- A landing leg for two diagonally opposite corners of a cargo drone.
- Datum: the leg's top end; x outward, z up, and the foot lies toward -y.
- Top: enters a socket of 18.2 mm bore, 26 mm deep, with an M4 cross bolt at z = -15 that points 30° from x toward -y.
- A clamp 20 mm high grips the leg round z = -54, with an M4 bolt along x. The leg must be plumb there.
- A cross brace is strapped on at (20.6, -28.4, -159).
- The heel's corner is at (107.3, -147.6, -482.6). From there the leg runs level toward +y and ends at y = -22.6, over a bonded spigot of 14.7 mm diameter and 25 mm length.
- A foam foot for 18 mm tube is pushed over the heel.
- Firm landing: 126 N upward at the heel.
- 600 a year, outdoors.

One bent tube does the whole job and needs no joint at knee or heel. The sockets and the foot set 18 mm outside, and the spigot with room for adhesive sets a 15 mm bore, so the wall is 1.5 mm.

The heel lies 182 mm sideways from the plumb part, so landing bends the leg with 126 x 0.182 = 23 N m. At the clamp's bolt hole, the weakest section, that makes at most 94 MPa, without counting the brace. Aged 6061-T6 yields at about 240 MPa. It would crack in tight bends, so the tube is bent in the soft T4 temper and aged afterwards.

The knee has a radius of 54 mm and starts 6 mm below the clamp. The heel has 45 mm, which leaves 61 mm of straight tube for the spigot.

Both cross holes are 4.5 mm. They point 30° apart, as the socket and the clamp demand.

CAD program (CadQuery, mm):

```python
"""Mirrored leg."""

import math
import cadquery as cq

ARM_Z = 540
M4_CLEAR = 4.5
GEAR_WALL = 1.5
STRUT_R = 218
STRUT_DROP = 26
STRUT_PIVOT = 12
STRUT_OUT = STRUT_R * math.cos(math.radians(30)) + STRUT_PIVOT / 2
TEE_AT = 52
TEE_SEAT = 12
TEE_LEG_BOLT = 27
LEG_D, LEG_TOP = 18, ARM_Z - STRUT_DROP - TEE_SEAT
LEG_X = STRUT_OUT * math.cos(math.radians(30)) - TEE_AT / 2
LEG_Y = STRUT_OUT / 2 + TEE_AT * math.cos(math.radians(30))
KNEE_Z, KNEE_R, HEEL_R, SKID_X, HEEL_Y, SKID_Z = 420, 54, 45, 250, 290, 19.4
COLLAR_Y = 154
COLLAR_L = 22
HANGER_TOP = 458
HANGER_CLAMP_H = 20
HANGER_BOLT_Z = HANGER_TOP - HANGER_CLAMP_H / 2
KNEE, HEEL = cq.Vector(LEG_X, LEG_Y, KNEE_Z), cq.Vector(SKID_X, HEEL_Y, SKID_Z)


def bent(corners, radii):
    """The centre line through the corners, with a bend of each radius between the straights."""
    edges, start = [], corners[0]
    for before, corner, after, radius in zip(corners, corners[1:], corners[2:], radii):
        come, go = (corner - before).normalized(), (after - corner).normalized()
        back = radius * math.tan(come.getAngle(go) / 2)
        edges += [
            cq.Edge.makeLine(start, corner - come * back),
            cq.Edge.makeTangentArc(corner - come * back, come, corner + go * back),
        ]
        start = corner + go * back
    return cq.Wire.assembleEdges(edges + [cq.Edge.makeLine(start, corners[-1])])


def bent_tube(corners, radii, holes):
    """Bent in temper T4, then aged to T6 (8 h at 175 C)."""
    tube = (
        cq.Workplane(cq.Plane(origin=corners[0], normal=corners[1] - corners[0]))
        .circle(LEG_D / 2)
        .circle(LEG_D / 2 - GEAR_WALL)
        .sweep(bent(corners, radii))
    )
    for point, way in holes:
        tube = tube.cut(
            cq.Workplane(cq.Plane(origin=point, normal=way))
            .circle(M4_CLEAR / 2)
            .extrude(LEG_D / 2 + 2, both=True)
        )
    return tube


LEG_HEAD = cq.Vector(LEG_X, LEG_Y, LEG_TOP)
LEG = (
    [p - LEG_HEAD for p in (LEG_HEAD, KNEE, HEEL, cq.Vector(SKID_X, COLLAR_Y + COLLAR_L / 2, SKID_Z))],
    (KNEE_R, HEEL_R),
    [
        ((0, 0, TEE_SEAT - TEE_LEG_BOLT), (math.cos(math.radians(30)), math.sin(math.radians(30)), 0)),
        ((0, 0, HANGER_BOLT_Z - LEG_TOP), (1, 0, 0)),
    ],
)

result = bent_tube(*LEG).mirror("XZ")
```
